In a ball-shaped drone's cage, one five-cornered piece tells the pilot which side is the tail and offers a surface for the ball's number near its upper corner. It links to the cage through five soft tubes, 4 mm in bore and 6 mm outside, on axes that start 34 mm from its centre, 72 degrees apart, and dip 31.7 degrees into the ball; each tube starts 5.5 mm along its axis and gives 15.5 mm of length. The ball's centre lies 95 mm behind the plane of those five starting points, nothing may stand more than 110 mm from it, and 20 pieces a year must survive knocks and let air through.

To be seen it needs colour and area; to survive it needs a tough plastic. It is printed in orange PCTG, a tough PETG, prongs up, with support under its curved face and its slanting prongs.

The face is domed to a radius of about 150 mm. With its knuckles the piece stays within about 103 mm of the ball's centre, well inside the limit. Bars 3.8 mm thick follow the dome between the corners.

A web 1.2 mm thick, flush with the outside, fills the upper corner from 9.5 mm above the centre and takes the number. Below it a large window lets air through, edged by a narrow rim of the same web. The window's top is an arch of 60 mm radius.

At each corner a knuckle ends 6 mm across to stop the tube, and a 4.25 mm prong goes 13.5 mm into the 4 mm bore. It holds by friction and comes out by hand.

The model, in build123d:

```python
"""Marker pentagon. A slightly domed pentagon with a web for the ball's number under its top corner.

It lies flat here: the top corner points to +x, the outer face is +z, and the tubes' axes start on z = 0.
"""

import math
from build123d import *

SIDE = 40  # a pentagon's side, between corner centres
BAR_W, BAR_T, BAR_ROUND = 4.2, 3.8, 1.4
CORNER_INSIDE, CORNER_OUTSIDE = 4, 4
SHOULDER = 5.5  # from the corner centre to the sleeve's end
PRONG_L, PRONG_TIP = 19, 1.6  # the round tip finds the mouth of a sleeve that is held aslant
PRONG_D = 4.25  # 0.25 tight in the sleeve: it pulls out at about 40 N
ROOT_D, ROOT_L = 5, 1.5  # the prong's root thickens toward the knuckle
KNUCKLE = [(SHOULDER, 1, 3, 3), (3.9, 1, 3.15, 2.95), (2.2, 0.7, 3.6, 2.6), (0.4, 0.3, 4.25, 2.05), (-1.6, 0, 5.1, 1.7)]
MARKER_DOME, MARKER_WEB, MARKER_RIM, MARKER_ARCH_R, MARKER_ARCH_TOP = 150, 1.2, 5, 60, 9.5
ROW_TILT = math.degrees(math.atan(2))
DIP = ROW_TILT / 2  # of a prong, from its pentagon's plane
APOTHEM = SIDE / 2 / math.tan(math.radians(36))
CORNER_R = SIDE / 2 / math.sin(math.radians(36))
ON_BASE = (Align.CENTER, Align.CENTER, Align.MIN)


def polar(r, angle):
    return r * math.cos(math.radians(angle)), r * math.sin(math.radians(angle))


def make_prong():
    """A knuckle and its prong, from the corner centre along +x and dipping into the ball."""
    with BuildPart() as prong:
        for along, lean, half_w, half_h in KNUCKLE:
            x, z = polar(along, -DIP * (along > 0))
            with BuildSketch(Plane((x, 0, z), x_dir=(0, 1, 0), z_dir=Vector(1, 0, 0).rotate(Axis.Y, lean * DIP))):
                Ellipse(half_w, half_h)
        loft()
        with Locations(Rot(0, 90 + DIP, 0) * Pos(0, 0, SHOULDER - 1)):
            Cylinder(PRONG_D / 2, PRONG_L - SHOULDER + 1, align=ON_BASE)
        with Locations(Rot(0, 90 + DIP, 0) * Pos(0, 0, SHOULDER)):
            Cone(ROOT_D / 2, PRONG_D / 2, ROOT_L, align=ON_BASE)
        fillet(prong.faces().filter_by(GeomType.PLANE).sort_by(Axis.X)[-1].edges(), PRONG_TIP)
    return prong.part


def pentagon_outline(apothem, corner):
    with BuildSketch() as outline:
        RegularPolygon(apothem, 5, major_radius=False)
        fillet(outline.vertices(), corner)
    return outline.sketch


prong, outside, inside = make_prong(), pentagon_outline(APOTHEM + BAR_W / 2, CORNER_OUTSIDE), pentagon_outline(APOTHEM - BAR_W / 2, CORNER_INSIDE)
centre = Pos(0, 0, -math.sqrt(MARKER_DOME ** 2 - CORNER_R ** 2)) * Rot(90, 90, 0)
with BuildSketch() as window:
    RegularPolygon(APOTHEM - MARKER_RIM, 5, major_radius=False)
    with Locations((MARKER_ARCH_TOP - MARKER_ARCH_R, 0)):
        Circle(MARKER_ARCH_R, mode=Mode.INTERSECT)
    fillet(window.vertices(), 1.5)
with BuildPart() as hollow:
    extrude(inside, amount=SIDE / 2, both=True)
    with Locations(centre):
        Sphere(MARKER_DOME + BAR_T / 2 - MARKER_WEB, mode=Mode.INTERSECT)
with BuildPart() as marker:  # printed in its curve, not hot-formed
    extrude(outside, amount=SIDE / 2, both=True)
    with Locations(centre):
        Sphere(MARKER_DOME + BAR_T / 2, mode=Mode.INTERSECT)
        Sphere(MARKER_DOME - BAR_T / 2, mode=Mode.SUBTRACT)
    fillet([e for f in marker.faces().filter_by(GeomType.SPHERE) for e in f.edges()], BAR_ROUND)
    add(hollow.part, mode=Mode.SUBTRACT)
    extrude(window.sketch, amount=SIDE / 2, both=True, mode=Mode.SUBTRACT)
    with PolarLocations(CORNER_R, 5):
        add(prong)

result = marker.part
```
